- Insulates the lower front wall of a card incubator at about 36 °C; the room may be at 15 °C.
- Datum: the wall's inner face and the floor's upper face.
- The wall is 2 mm aluminium sheet, bent up from the floor with a 2 mm inside radius.
- Linings on the two side walls leave 111 mm between them. The floor's lining will be cut to end against this part.
- The wall's top edge leans by 4°. Seen from inside the incubator, it is 155.2 mm high at the right side lining and 147.4 mm at the left one, and a removable cover closes along it.
- A drum of 148 mm radius turns 154 mm from the wall, on an axis 156 mm above the floor. It must never touch.
- Humid air and occasional wiping; 1,000 pieces a year.

Only 6 mm separates the wall from the drum, so the thickness comes first. Foam 4 mm thick leaves 2 mm for the drum's run-out and for an edge that lifts slightly. A 6 mm sheet would rub.

Closed-cell foam does not soak up moisture. With a conductivity of 0.04 W/m·K, the piece passes at most 0.04 × 0.0165 m² × 21 K / 0.004 m, about 3.5 W.

It is cut from self-adhesive sheet on a steel-rule die and needs no other fixing.

The width is 110 mm, which leaves 0.5 mm at each side lining. The lower edge starts 2 mm above the floor, where the sheet's bend ends, so the foam lies flat. The upper edge follows the wall's 4° slant and leaves the cover's seam free.

The model, in FreeCAD:

```python
"""Front liner, in the machine's coordinates: the wall's inner face lies at x = -56 and the floor's upper face at z = 140; x points out through the wall, z up."""

import math
import FreeCAD as App
import Part
from FreeCAD import Vector

SHUT_OFF = math.tan(math.radians(4))
THIN_PLATE = 6
SHEET = 2
CARD_TOP = 216
SLOT_R = 80
AXIS_Z = CARD_TOP + SLOT_R
INCUBATOR_X, INCUBATOR_FLOOR, NEAR_WALL, BULKHEAD = (-364, -56), 140, 470, 596
THIN_LINER, LINER, THICK_LINER = 3, 4, 6  # self-adhesive closed-cell foam on the metal walls, as thick as the carousel allows


def cover_lap(y):
    """How far the incubator cover reaches back and down at y: its open edges lean, so that the mould's halves shut off along them."""
    return (y - NEAR_WALL + 3) * SHUT_OFF


LINED_Y = (NEAR_WALL + THIN_PLATE + THIN_LINER + 0.5, BULKHEAD - THICK_LINER - 0.5)

x = INCUBATOR_X[1] - LINER
y0, y1 = LINED_Y
z0 = INCUBATOR_FLOOR + SHEET
profile = Part.makePolygon([
    Vector(x, y0, z0),
    Vector(x, y1, z0),
    Vector(x, y1, AXIS_Z - cover_lap(y1)),
    Vector(x, y0, AXIS_Z - cover_lap(y0)),
    Vector(x, y0, z0),
])
liner = Part.Face(profile).extrude(Vector(LINER, 0, 0))

result = liner
Part.show(result)
```
